- Job: upright of a welded cabinet frame, at the two front corners and at four places along the back.
- Datum: the floor's top face.
- Below: a 3 mm steel floor, to which the post's foot is welded all round.
- Above: a 50 mm square rail with its underside at 1,744 mm, welded all round.
- The cabinet's 3 mm front or rear skin is welded to the post's outer side. Cross ties 50 mm square butt against some of the posts.
- Load: about 300 N of roof. The right front post also steadies the skin beside the hinges of a 65 kg door, which pull with about 220 N when it stands open.
- The finished frame is powder coated and baked.
- Yearly need: 360.

Square tube suits this best: it gives flat faces for skins and ties, and it matches the 50 mm rail. I use 50 x 50 x 3 mm in S235, sawn to 1,744 mm.

Strength is no issue. If the hinges' 220 N acted at mid-height, the moment would be 220 × 1.744 / 4 = 96 N m. The section modulus is about 7,800 mm³, so the stress is 12 MPa. The 3 mm wall is there for welding to skins of the same thickness.

Both ends are closed by their welds, and hot air would then be trapped while the frame is welded and baked. A 5 mm vent in one wall, 50 mm above the foot, lets it out. The post is turned so that the vent faces into the cabinet.

The part in build123d (millimetres):

```python
"""Frame post."""

from build123d import *

BODY_H = 1800
SKIN = 3
TUBE = 50
TUBE_T = 3
POST_H = BODY_H - 2 * SKIN - TUBE
CUT, THROUGH, ORIGIN = Mode.SUBTRACT, 4000, [(0, 0)]


def ends(span):
    return span if isinstance(span, tuple) else (-span / 2, span / 2)


def slab(size, span, at=ORIGIN, r=0, plane=Plane.XY, mode=Mode.ADD):
    """Extrudes a rectangle, with corners of radius r, at each spot."""
    low, high = ends(span)
    with BuildSketch(plane.offset(low)) as sketch:
        with Locations(*at):
            RectangleRounded(size[0], size[1], r) if r else Rectangle(size[0], size[1])
    extrude(sketch.sketch, high - low, dir=plane.z_dir, mode=mode)


def disc(d, span, at=ORIGIN, plane=Plane.XY, mode=Mode.ADD):
    low, high = ends(span)
    with BuildSketch(plane.offset(low)) as sketch:
        with Locations(*at):
            Circle(d / 2)
    extrude(sketch.sketch, high - low, dir=plane.z_dir, mode=mode)


def holes(d, at=ORIGIN, span=THROUGH, plane=Plane.XY):
    disc(d, span, at, plane, CUT)


def cutout(size, at=ORIGIN, r=0, span=THROUGH, plane=Plane.XY):
    slab(size, span, at, r, plane, CUT)


def box_tube(side, wall, span, plane=Plane.XY):
    slab((side, side), span, r=2 * wall, plane=plane)
    cutout((side - 2 * wall, side - 2 * wall), r=wall, plane=plane)


with BuildPart() as piece:
    box_tube(TUBE, TUBE_T, (0, POST_H))
    holes(5, [(0, TUBE)], (0, TUBE), Plane.YZ)  # vent

result = piece.part
```
